Two spring mechanisms in a 12 kV ring main unit each need a rear bearing plate. Positions are right/up in mm from the main shaft, seen from the front.

- Three pressed bushes, Ø26 × 4, at 0/0, 94/−116 and 94/116. Allow 3000 N on the second.
- Four Ø16 pillars behind and spacers in front, clamped by M8 bolts at −45/−110, 50/−170, −45/194 and 133/194. The shafts must be able to centre themselves before tightening.
- Stop pins with Ø8 ends at 117.2/−135.1 and 122.1/126.5.
- Pressed Ø8 guide studs at 158/70 and 158/−70; pressed Ø5 spring peg at 144/122.
- A sliding Ø8 trip rod at 137/−145.
- A steel stop for the spring arm, with a Ø12 shank, fixed for good at 75.9/−152. It takes 1860 N.
- A 20 mm way for a sling at 30/186.
- Room: −110 to 225 across, −195 to 215 up. In one of the two mechanisms a turning Ø10 spindle crosses this room from front to back at 102/−190, and the plate must stay clear of it.
- Dry indoor air; 1200 a year.

Nearly everything this plate does is hold other parts at exact places in one plane, so it is a flat 4 mm sheet, laser cut, with no bends. The seats for bushes, studs and peg are then reamed, because pressed parts need a rounder, closer hole than the laser leaves.

The thickness matches the bush. The worst load gives 3000/(26 × 4) = 29 MPa on its seat, which is low for S235.

The bolt holes are 8.5 mm for M8. That play lets the plate shift until the shafts run freely, and then the bolts clamp it.

The arm stop's hole is 12.2 mm, so its shank drops in and is plug welded. Mild steel suits that, and the plate is zinc plated afterwards, so the weld is covered too.

The outline is a plain rectangle, 232 × 387 mm with 10 mm corners. It leaves 6.75 mm of steel below the lowest bolt hole and 10 mm above the sling hole. Its lower edge, at −181, clears the spindle by 4 mm.

The model, in OpenSCAD:

```openscad
// Switch rear plate.

$fn = 96;

WELD_PLAY = 0.2;
PLATE_T = 4;
BUSH_D = 26;
STUD_D = 8;
PEG_D = 5;
LOAD_AT = [94, -116];
EARTH_AT = [94, 116];
TRIP_BUTTON_AT = [137, -145];
CRANK_SWING = 100;
LEVER_SWING = 158;
TOGGLE_REST = 130.5;
STOP_R = 30;
STOP_FROM = 190;
ARM_R = 35;
ARM_PIN = 12;
LOAD_ARM = 71;
ARM_END = 12;
ARM_STOP_D = 16;
SLING_HOLE = 20;
PILLARS = [[-45, -110], [50, -170], [-45, 194], [133, 194]];
SLING_AT = [30, 186];
GUIDES = [[158, 70], [158, -70]];
BOLT_PEG = [144, 48];
BOLT_SPAN = 74;
eps = 0.01;

function polar(radius, angle, about = [0, 0]) =
    about + radius * [cos(angle), sin(angle)];

ARM_STOP_AT = polar(ARM_END + ARM_STOP_D / 2, LOAD_ARM - LEVER_SWING - 90,
                    polar(ARM_R, LOAD_ARM - LEVER_SWING, LOAD_AT));

module oblong(x, y, radius) {
    translate([x[0] + radius, y[0] + radius])
        offset(r = radius)
            square([x[1] - x[0] - 2 * radius, y[1] - y[0] - 2 * radius]);
}

module holes(points, d) {
    for (p = points)
        translate([p[0], p[1], -eps])
            cylinder(d = d, h = PLATE_T + 2 * eps);
}

BOLT_ANCHOR = polar(BOLT_SPAN, 90, BOLT_PEG);

SWITCH_SHAFTS = [[0, 0], LOAD_AT, EARTH_AT];
STOP_PINS = [
    polar(STOP_R, TOGGLE_REST + STOP_FROM, LOAD_AT),
    polar(STOP_R, TOGGLE_REST + 180 - STOP_FROM - CRANK_SWING, EARTH_AT)
];
SWITCH_PLATE = [[-60, 172], [-181, 206], 10];

// The lifting sling goes through the hole at SLING_AT.
module rear_plate() {
    difference() {
        linear_extrude(height = PLATE_T)
            oblong(SWITCH_PLATE[0], SWITCH_PLATE[1], SWITCH_PLATE[2]);
        holes(SWITCH_SHAFTS, BUSH_D);
        holes(PILLARS, 8.5);
        holes(STOP_PINS, 8.2);
        holes(GUIDES, STUD_D);
        holes([BOLT_ANCHOR], PEG_D);
        holes([SLING_AT], SLING_HOLE);
        holes([TRIP_BUTTON_AT], 8.3);
        holes([ARM_STOP_AT], ARM_PIN + WELD_PLAY);
    }
}

rear_plate();
```
